A robot's elbow needs a zero signal. This part holds an M8 × 1 inductive sensor, 26 mm long with 2 mm range, behind the outer arm, looking down.

Datum: the elbow axis, with heights from the outer arm's underside. The arm's rear is a flat at x = −53, up to 40 mm high, with two M3 threads at y = ±9, 35.5 mm high. Above 40 mm a cover begins, whose rear reaches x = −55. The sensor's 2.5 mm lead must enter it through a notch 8 mm wide, 40 to 48 mm high. The steel target lies 1 mm below the arm's underside, between 47 and 67 mm from the axis. Nothing may hang below the underside. The only loads are the sensor's own weight and the arm's swing, at 600°/s. Indoor air; 400 a year.

I put the sensor 61 mm from the axis. Its 8 mm face then lies wholly over the target, and 4 mm of metal remains between thread and seating face. Screwed in flush with the underside, it works at 1 mm, half its range. Threadlocker keeps it there, as one turn would bring it down onto the target.

The body is a 6061 block, 28 mm wide, 17 mm deep and 50 mm high, milled from the seating face and anodised. Above 39.7 mm the front steps back to x = −55.7, clear of the cover.

The lead should not hang outside, so a channel 9 mm wide and 13 mm deep is cut into the seating face from 22 to 48 mm high. It meets the top of the sensor's thread and ends level with the cover's notch, so arm and cover close it in.

Two M3 screws enter from behind, with heads sunk 3.5 mm. The rear and top edges have 1 mm chamfers, as people reach past them.

The part in CadQuery (millimetres):

```python
"""Sensor block."""

import cadquery as cq

CLEAR = {3: 3.4, 4: 4.5, 5: 5.5, 6: 6.6, 10: 11}

TRAY_SIDE = 40
TRAY_FLAT = -53
BLOCK_REAR, BLOCK_W, BLOCK_H, BLOCK_STEP, BLOCK_CHANNEL = -70, 28, 50, -55.7, (9, 22, 48, 12)  # channel: width, from, to, depth less 1
SENSOR_X = -61
SENSOR_THREAD = 8
BLOCK_SCREW = (9, 35.5)
BLOCK_EDGE = 1
BLOCK_BORE = (6, 3.5)  # counterbore: diameter, depth


def block_channel():
    """The way of the sensor's lead, seen from the outer arm."""
    width, z0, z1, depth = BLOCK_CHANNEL
    return (
        cq.Workplane("YZ", origin=(TRAY_FLAT, 0, (z0 + z1) / 2))
        .rect(width, z1 - z0)
        .extrude(-(depth + 1))
        .edges("|X")
        .fillet(3.5)
    )


side = [(BLOCK_REAR, 0), (TRAY_FLAT, 0), (TRAY_FLAT, TRAY_SIDE - 0.3), (BLOCK_STEP, TRAY_SIDE - 0.3), (BLOCK_STEP, BLOCK_H),
        (BLOCK_REAR, BLOCK_H)]
rear = cq.Plane(origin=(BLOCK_REAR, 0, 0), xDir=(0, -1, 0), normal=(-1, 0, 0))
screw_y, screw_z = BLOCK_SCREW

block = (
    cq.Workplane("XZ")
    .polyline(side)
    .close()
    .extrude(BLOCK_W / 2, both=True)
    .edges("|X and >Z")
    .chamfer(BLOCK_EDGE)
    .faces("<X")
    .edges()
    .chamfer(BLOCK_EDGE)
    .cut(block_channel())
)

sensor_hole = (
    cq.Workplane("XY", origin=(SENSOR_X, 0, 0))
    .circle(SENSOR_THREAD / 2)
    .extrude(BLOCK_CHANNEL[1] + 4)
)
screw_holes = (
    cq.Workplane(rear)
    .pushPoints([(-screw_y, screw_z), (screw_y, screw_z)])
    .circle(CLEAR[3] / 2)
    .extrude(BLOCK_REAR - TRAY_FLAT)
)
screw_bores = (
    cq.Workplane(rear)
    .pushPoints([(-screw_y, screw_z), (screw_y, screw_z)])
    .circle(BLOCK_BORE[0] / 2)
    .extrude(-BLOCK_BORE[1])
)

result = block.cut(screw_holes).cut(screw_bores).cut(sensor_hole)
```
